We need the sliding head of a spring bumper, 1600 a year. Take z = 0 at the spring's free end, positive toward the carriage.

The spring is 39.9 mm inside and 60.5 outside, and pushes with 2.6 kN at rest and 13.1 kN when the head has gone back 24 mm. A twin bumper stands 70 mm to the side. The head slides on a fixed 16 mm stem that ends at z = -12. On the stem's end sit a washer, 24 across and 2 thick, and a screw head 8 high, which hold the head against the spring. They stay put when it moves and must never touch the carriage.

The carriage strikes at z = 24 with an edge 14 mm high, which reaches from 0.5 mm below the centre of the face to 13.5 mm above it. A fixed 38 mm shoulder at z = -60 is the final stop. Beside half of the heads a fixed guide rail begins at z = 1 and runs on toward the carriage; its nearest edge is 25.2 mm from the head's axis.

All the features are round and on one axis, so this is a bar-turned part, in 6061-T6.

A 48 mm flange, 5 thick, takes the spring. It covers only the inner 4 mm of the spring's end, because the rail leaves no room for more: 25.2 - 24 = 1.2 mm of clearance. At 13.1 kN its root bends to about 80 MPa. Below it a 38 mm spigot centres the spring and ends at z = -36, exactly 24 mm above the fixed shoulder. Above it the nose reaches z = 24.

A 25 mm counterbore, 36 deep, gives the washer its seat at z = -12. At full travel the screw head has moved up inside it and still lies 2 mm below the face. The carriage's edge bears on only about 225 mm² of the nose's rim: 13.1 kN / 225 mm² = 58 MPa.

The blow lands off centre, so the 16.2 mm bore guides the head over 24 mm of stem, one and a half diameters.

The part in OpenSCAD (millimetres):

```openscad
// Bumper cup. It slides on the post's stem, and the spring bears on it at z = 0.

$fn = 96;

LENGTH = 1040;  // of a base, between the end caps
STROKE = 560;
OVERTRAVEL = 10;
REACH = STROKE / 2 + OVERTRAVEL;
POST_D = 38;
STEM_D = 16;
SPRING_L = 96;
CUP_D = 48;
CUP_FLANGE = 5;
CUP_BORE = STEM_D + 0.2;
CUP_ROOM = 25;
CUP_DEEP = 36;
SPIGOT = 36;
SADDLE_HALF = 110;
CUP_L = LENGTH / 2 - REACH - SADDLE_HALF - SPRING_L;
eps = 0.01;

module cup() {
    difference() {
        union() {
            cylinder(d = CUP_D, h = CUP_FLANGE);
            translate([0, 0, -SPIGOT])
                cylinder(d = POST_D, h = SPIGOT + CUP_L);
        }
        translate([0, 0, -SPIGOT - eps])
            cylinder(d = CUP_BORE, h = SPIGOT + CUP_L + 2 * eps);
        translate([0, 0, CUP_L - CUP_DEEP])
            cylinder(d = CUP_ROOM, h = CUP_DEEP + eps);
    }
}

cup();
```
